- The left wall of a loading shovel on a mini dumper. It keeps heaped soil on the floor while the shovel swings up.
- Datum: the rear left corner of the floor; x forward, z up, in side view.
- The floor's edge runs through (0, 0), (245, -95), (347, -63) and (460, 1). A cutting lip continues it forward, and the wall should cover the first 24 mm of that.
- The lip slopes 6 degrees down toward the front.
- The floor is 3.04 mm thick and butts against the wall's inner face. The points above lie in the middle of its thickness.
- In plan the edge opens outward by 8 degrees toward the front.
- A flat arm runs outside the wall. Its inner face meets the wall 302 mm ahead of the datum, where the arm ends. Behind that a flat 3.04 mm gusset fills the wedge between them, from 67 to 277 mm ahead of the datum and 8 mm below it.
- Load: the side pressure of about 50 kg of soil, and knocks from stones.
- Wet and abrasive. 500 a year, plus as many for the right.

A flat wall of thin sheet would have a floppy upper edge. I put one crease along it instead, from the floor's rear corner to the front, and lean the part above it 20 degrees inward. The crease stiffens the wall, and the lean holds the heap together.

The piece is 3.04 mm S235, laser-cut and bent once with a 4 mm inside radius, then welded to floor, arm and gusset. Below the crease the outline follows the middle of the floor's three panels. The floor butts against the wall's inner face, so the cut edge shows where the floor must lie but can't force it into shape: the floor is bent first, and lined up with the edge before welding. Above it the wing rises to 130 mm, highest about 350 mm from the rear, and falls toward both ends. Its corners have a 10 mm radius.

The wall and its bend start 8 mm from the floor's corner. There the bend is only 2.7 mm from the cut edge, so the rear end of the weld heats it. Mild steel this thin, with an inside radius larger than its thickness, can be welded there.

The model, in CadQuery:

```python
"""Left shovel side. The crease lies along x; the wing above it leans inward.

The origin is at the floor's rear corner, in the middle of the wall's sheet. From the
brief's x axis, x here points 8 degrees outward and 6.2 degrees up. SCOOP_LINE and
CREASE_END are points of the shovel's side view, in which that corner is (423, 32).
"""

from math import atan2, cos, degrees, hypot, radians, sin
import cadquery as cq

SHEET = 3.04
BEND = 4  # inside radius of a bend
TAPER = 8
FLARE = 20
SCOOP_LINE, CREASE_END = [(423, 32), (668, -63), (770, -31), (883, 33)], (900, 84)
LIP_W = 40
LIP_SLOPE = -6


def polar(length, angle, start=(0, 0)):
    return start[0] + length * cos(radians(angle)), start[1] + length * sin(radians(angle))


def heading(a, b):
    return degrees(atan2(b[1] - a[1], b[0] - a[0]))


def on_side(x, z):
    """A point of the shovel's side view, in the plane of a side wall."""
    return (x - SCOOP_LINE[0][0]) / cos(radians(TAPER)), z - SCOOP_LINE[0][1]


CREASE, CREASE_SLOPE = hypot(*on_side(*CREASE_END)), heading((0, 0), on_side(*CREASE_END))

corners = [on_side(*point) for point in (*SCOOP_LINE[1:], polar(LIP_W * 0.6, LIP_SLOPE, SCOOP_LINE[-1]))]
root, start = 4, 8  # half the width of the crease, and where it leaves the floor

# The bent strip along the crease
bend_centre = polar((BEND + SHEET / 2) / cos(radians(FLARE / 2)), 180 + FLARE / 2)
strip_end = polar(root, 90 + FLARE)
crease = (
    cq.Workplane("YZ", origin=(start, 0, 0))
    .moveTo(-SHEET / 2, -root)
    .lineTo(*polar(BEND, 0, bend_centre))
    .threePointArc(polar(BEND, FLARE / 2, bend_centre), polar(BEND, FLARE, bend_centre))
    .lineTo(*polar(-SHEET / 2, FLARE, strip_end))
    .lineTo(*polar(SHEET / 2, FLARE, strip_end))
    .lineTo(*polar(BEND + SHEET, FLARE, bend_centre))
    .threePointArc(polar(BEND + SHEET, FLARE / 2, bend_centre), polar(BEND + SHEET, 0, bend_centre))
    .lineTo(SHEET / 2, -root)
    .close()
    .extrude(CREASE - start)
)

# The upright side below the crease
side = (
    cq.Workplane("XZ")
    .polyline([
        (start, -root),
        *[polar(hypot(*p), heading((0, 0), p) - CREASE_SLOPE) for p in corners],
        (CREASE, -root),
    ])
    .close()
    .extrude(SHEET / 2, both=True)
)

# The leaning wing above it, its free corners rounded
wing_outline = (
    cq.Sketch()
    .polygon([(start, root), (CREASE, root), (CREASE - 8, 56), (352, 130), (85, 55), (start, root)])
    .vertices("not <Y")
    .fillet(10)
)
wing = (
    cq.Workplane("XZ")
    .transformed(rotate=(FLARE, 0, 0))
    .placeSketch(wing_outline)
    .extrude(SHEET / 2, both=True)
)

result = crease.union(side).union(wing)
```
